A forklift lowers a robot arm of about 1.4 t onto its carriage plate, and it must land in the same place each time it is taken off. Two of these parts do that, at opposite corners on an 800 mm circle.

The plate is 42.5 thick there and has a reamed 20 mm hole right through. The arm's foot is 42 thick and has a reamed 24 mm hole over it. Both faces meet at the level I call zero. The part stays in the plate when the arm is lifted. Eight M24 screws clamp the foot and carry the working loads, so this part only locates. The arm reaches 3.2 m, and I'd like less than 0.3 mm of error there, either way, from this joint. We need 600 a year.

Two hole sizes suggest a stepped sleeve. The lower end is 20.03 in diameter and 22 long and presses into the plate. The upper end is 23.96 and stands 20 proud. The step between them lands on the plate's face, so the pressing depth sets itself and the sleeve cannot sink when the foot comes down on it.

The upper end has 0.04 mm of play in its hole. Over the 800 mm between the two sleeves that turns the arm by 0.04 / 800, which is 0.16 mm either way at 3.2 m. A tighter fit would make it hard to lower 1.4 t over both at once.

It is turned from 42CrMo4, which stands knocks from the foot, and blackened. Chamfers of 0.5 lead both ends in. A 13 mm bore runs through it.

CAD program (FreeCAD, mm):

```python
"""Locating sleeve."""

import FreeCAD as App
import Part
from FreeCAD import Vector

SLIP = 0.04  # comes off a spigot or shaft that slides in
TIGHT = 0.03  # goes onto a shaft that is pressed in

edge = 0.5
start, step, end = -22, 0, 20
spigot = (20 + TIGHT) / 2
head = (24 - SLIP) / 2
bore = 13 / 2

# A lathe profile (radius, level); edges are chamfered
profile = [
    (spigot - edge, start),
    (spigot, start + edge),
    (spigot, step),
    (head - edge, step),
    (head, step + edge),
    (head, end - edge),
    (head - edge, end),
    (bore + edge, end),
    (bore, end - edge),
    (bore, start + edge),
    (bore + edge, start),
]

points = [Vector(radius, 0, level) for radius, level in profile]
face = Part.Face(Part.makePolygon(points + points[:1]))
piece = face.revolve(Vector(0, 0, 0), Vector(0, 0, 1), 360)

result = piece
Part.show(result)
```
